We need 480 elastic pads a year for the end stops of a pallet lifter. A pad must take about 20 J when the carriage overruns, with no more than 6,000 N on the stop. It sits on a flat steel face 40 mm wide, on two M4 threads 24 mm apart and 8 mm from the face's free edge. The threads are 8 mm deep. The carriage strikes it with the edge of an aluminium plate, which covers the first 20 mm from that free edge. Nothing hard may touch the plate, even at full squeeze.

To absorb 20 J at 6,000 N the pad has to give several millimetres, so it needs height more than area. I make it 25 mm high and 38 x 15 mm in plan, which keeps it on both the stop's face and the plate's edge. In polyurethane of 90 Shore A I expect a squeeze of 9 mm, to be tested.

The screw heads decide the rest. They sit in 9.5 mm counterbores on a ledge 6.3 mm thick. Steel sleeves 6 mm long stand in the holes, so the screws tighten on steel and nip the ledge by only 0.3 mm. With washer and head on top, the metal ends 14 mm below the face, and 5 mm remain at full squeeze.

The shape is a block with two stepped holes, so it is milled from sheet and needs no mould.

CAD program (FreeCAD, mm):

```python
"""Buffer pad."""

import FreeCAD as App
import Part
from FreeCAD import Vector

STOP_EDGE = 1
PAD_W = 38
PAD_T = 15
PAD_H = 25
PAD_SINK_D = 9.5
PAD_LEDGE = 6.3
SLEEVE_D = 6
PAD_SCREWS = [(-12, 0), (12, 0)]


def hole(x, y, diameter, depth):
    """A cutter going down from the top of the pad."""
    return Part.makeCylinder(diameter / 2, depth, Vector(x, y, PAD_H - depth))


pad = Part.makeBox(PAD_W, PAD_T, PAD_H, Vector(-PAD_W / 2, -PAD_T / 2, 0))
upright_edges = [e for e in pad.Edges if abs(e.CenterOfMass.z - PAD_H / 2) < 0.01]
pad = pad.makeFillet(STOP_EDGE, upright_edges)

for x, y in PAD_SCREWS:
    pad = pad.cut(hole(x, y, SLEEVE_D, PAD_H))
    pad = pad.cut(hole(x, y, PAD_SINK_D, PAD_H - PAD_LEDGE))

result = pad
Part.show(result)
```
